Under four of a sprayer drone's motor pods hangs a spray nozzle on an upright tube, and this piece joins that tube to the pod. The pod offers a flat sole 37 mm long and 16 mm wide, split along its middle by a 2 mm slit, with M3 threads at x 13.5, y 4.5 and x -13.5, y -4.5 from its centre; the tube is 16 mm outside and 13 mm inside, hangs on the same centre, and its top end must stop 28 mm below the sole. Tube and nozzle weigh about 70 g and reach 306 mm below the sole, the worst manoeuvre is 2 g with rotor shake at 50 to 70 Hz, everything gets wet with spray, and 800 are needed a year.

Everything but the two screw holes and a small vent is round about one axis, so the mount is turned from 6061-T6 bar and drilled in a jig. Turning also keeps the tube's seat square to the flange, which sets the nozzle upright.

The flange is 37 mm across, as long as the sole, and 7 mm thick. The two threads lie on opposite sides of the slit, so the mount ties both halves of the sole. A 21 mm sleeve leaves the screw heads about 1 mm of room beside it.

The tube's seat is 16.1 mm wide, for a thin glue film, and 40 mm deep, two and a half diameters. At 2 g the hanging parts pull with only 1.4 N, so the depth is there for alignment and against shake. The seat ends in a shoulder 28 mm below the sole, which sets the nozzle's height without measuring. Above it the bore goes on at 13 mm, the tube's own inside, and saves weight. It ends blind, with 3.1 mm of metal left over the drill's point. A bore open at the top would lie right under the sole's slit, and the nozzle shuts the tube's foot: spray and wash water that ran in couldn't get out, and could fill the 226 mm from there up to the sole with 30 ml, some 30 g. With both ends shut, the air that the tube pushes ahead of it would blow channels through the wet glue, so a 2 mm vent in the sleeve's side, 18 mm below the sole, lets it out. Once the tube's glue has set, the vent is filled with the same glue.

The part in OpenSCAD (millimetres):

```openscad
// Rod mount.

$fn = 96;
eps = 0.01;

CLEAR_3 = 3.4;  // ISO 273 clearance hole
LEAD_IN = 0.5;
MOUNT_D = 37;
MOUNT_T = 7;
MOUNT_SLEEVE_D = 21;
MOUNT_L = 68;
MOUNT_SEAT = 40;
MOUNT_CHAMFER = 1;
MOUNT_SCREWS = [[13.5, 4.5], [-13.5, -4.5]];  // one in each half of the pod's sole
ROD_D = 16;
ROD_WALL = 1.5;
ROD_SEAT = 16.1;
DRILL_POINT = 3.9;  // height of a 13 mm drill's 118 degree point, in which the bore ends blind
VENT_D = 2;  // lets the air out while the tube is glued in; then filled with glue
VENT_Z = -18;

module section() {
    c = MOUNT_CHAMFER;
    seat_z = MOUNT_SEAT - MOUNT_L;
    bore_r = ROD_D / 2 - ROD_WALL;

    polygon([
        [0, 0],
        [MOUNT_D / 2, 0],
        [MOUNT_D / 2, -MOUNT_T + c],
        [MOUNT_D / 2 - c, -MOUNT_T],
        [MOUNT_SLEEVE_D / 2, -MOUNT_T],
        [MOUNT_SLEEVE_D / 2, -MOUNT_L + c],
        [MOUNT_SLEEVE_D / 2 - c, -MOUNT_L],
        [ROD_SEAT / 2 + LEAD_IN, -MOUNT_L],
        [ROD_SEAT / 2, -MOUNT_L + LEAD_IN],
        [ROD_SEAT / 2, seat_z],
        [bore_r, seat_z],
        [bore_r, -MOUNT_T],
        [0, DRILL_POINT - MOUNT_T]
    ]);
}

module mount() {
    difference() {
        rotate_extrude() section();

        for (p = MOUNT_SCREWS)
            translate([p[0], p[1], -MOUNT_T - eps])
                cylinder(d = CLEAR_3, h = MOUNT_T + 2 * eps);

        // through one side of the sleeve only
        translate([0, 0, VENT_Z])
            rotate([0, 90, 0])
                cylinder(d = VENT_D, h = MOUNT_D / 2);
    }
}

mount();
```
